A hand-carried setting jig has a frame of 30 mm square steel tube with a 2 mm wall. Under one corner hangs a post that carries a contact block. This part gives the post its seat on the frame. Ten a year.

- Datum: the corner where the rail's inner face meets the end member's outer face, at the tubes' underside. x runs along the end member away from the rail, y inboard.
- The end member covers y 0 to 30. The rail lies at x below 0 and runs on past the end member both ways.
- The post's 36 × 18 mm shim pack, long side along y, seats 15 mm below the tubes.
- The post's M6 screw is at x 18, y 16, and enters up to 9.3 mm. Its two 6 mm dowels are at y 5 and 27, pressed in 8 mm deep.
- Another welded plate begins at x 31.
- Load: 200 N on the contact block, tipping the seat by up to 16 N m lengthwise and 14 N m across.
- The seat must be true after the frame is welded.

The tube's 2 mm wall can't hold the screw, so the seat is a solid S355 block that welds to the tube. It is milled, and its underside and holes are finished after welding.

The 15 mm depth suits the thread: 10.8 mm of full thread plus run-out and drill point comes to 13.7 mm, so the hole stays blind. The dowel seats are reamed 0.02 mm under size, 9 mm deep.

A leg 24 mm wide lies under the end member and backs the 18 mm pack across its width. A strip 14 mm wide reaches 16 mm under the rail and gives the pad a second bearing. The metal between them carries nothing, so a notch of 22 × 40 mm with a 7 mm cutter radius takes it out, which saves about 0.1 kg. The leg's edge is at x 30, 1 mm clear of the next plate.

The model, in CadQuery:

```python
"""Far corner pad.

The origin is at the brief's x 7, y 53, on the seat 15 mm below the tubes; x runs as in the brief, y runs outboard and z up.
"""

from math import radians, tan
import cadquery as cq

PITCH = 11
SCREW, SINK_DEPTH = 6, 6.5
DOWEL = 6
DOWEL_IN = 8
OFF_SIZE = 0.02  # a seat is so much under size for a pressed pin or key, and over it for a slip fit
DOWEL_SEAT = DOWEL - OFF_SIZE
THREAD_PITCH = {4: 0.7, 5: 0.8, 6: 1, 8: 1.25}
TAP_PAST = 1.5  # full thread beyond a screw's tip
RUN_OUT = 2
LEAD_IN, THREAD_MOUTH, REAM_STOCK, DRILL_ANGLE = 0.3, 0.5, 0.2, 140
LEAVES = {"Spacer": 3.25, "Coarse shim": 1, "Thick shim": 0.5, "Thin shim": 0.25}  # up to 1.75 comes out, in steps of 0.25
POCKET_R = 7  # of the pockets that keep the jig light
CORNER_PAD_X, CORNER_PAD_W, CORNER_PAD_L, CORNER_PAD_T = -333, 46, 54, 15
CORNER_PAD_NOTCH = (22, 40)
POST_X = -322
POST_FOOT_T = 10
POST_ROW = 37
POST_SCREW_L = 16


def bore(*wall):
    """A round hole whose wall runs through these (diameter, depth) points."""
    points = [(0, 0), *((d / 2, depth) for d, depth in wall)]
    return cq.Workplane("XZ").polyline(points).close().revolve(360, (0, 0, 0), (0, 1, 0))


def drill_point(d, start, end):
    return [(d, start), (d, end), (0, end + d / 2 / tan(radians(DRILL_ANGLE / 2)))]


def pilot(d):
    """The drill before a reamer."""
    return round(round(d, 1) - REAM_STOCK, 2)


def reamed(d, depth):
    return bore((d + 2 * LEAD_IN, 0), (d, LEAD_IN), (d, depth), *drill_point(pilot(d), depth, depth + 1))


def tapped(d, depth):
    pitch = THREAD_PITCH[d]
    return bore((d + 2 * THREAD_MOUTH, 0), (d, THREAD_MOUTH), (d, depth), *drill_point(d - pitch, depth, depth + RUN_OUT * pitch))


pad = cq.Workplane("XY").box(CORNER_PAD_W, CORNER_PAD_L, CORNER_PAD_T, centered=(True, False, False))
notch = (
    cq.Workplane("XY")
    .center(-CORNER_PAD_W / 2, CORNER_PAD_L)
    .rect(*(2 * size for size in CORNER_PAD_NOTCH))
    .extrude(CORNER_PAD_T)
    .edges("|Z")
    .fillet(POCKET_R)
)
pad = pad.cut(notch)

# The post's holes, from the underside
row_x = POST_X - CORNER_PAD_X
entered = POST_SCREW_L - (POST_FOOT_T - SINK_DEPTH) - LEAVES["Spacer"]  # with all shims out
pad = pad.cut(tapped(SCREW, entered + TAP_PAST).translate((row_x, POST_ROW, 0)))
for y in (POST_ROW - PITCH, POST_ROW + PITCH):
    pad = pad.cut(reamed(DOWEL_SEAT, DOWEL_IN + 1).translate((row_x, y, 0)))

result = pad
```
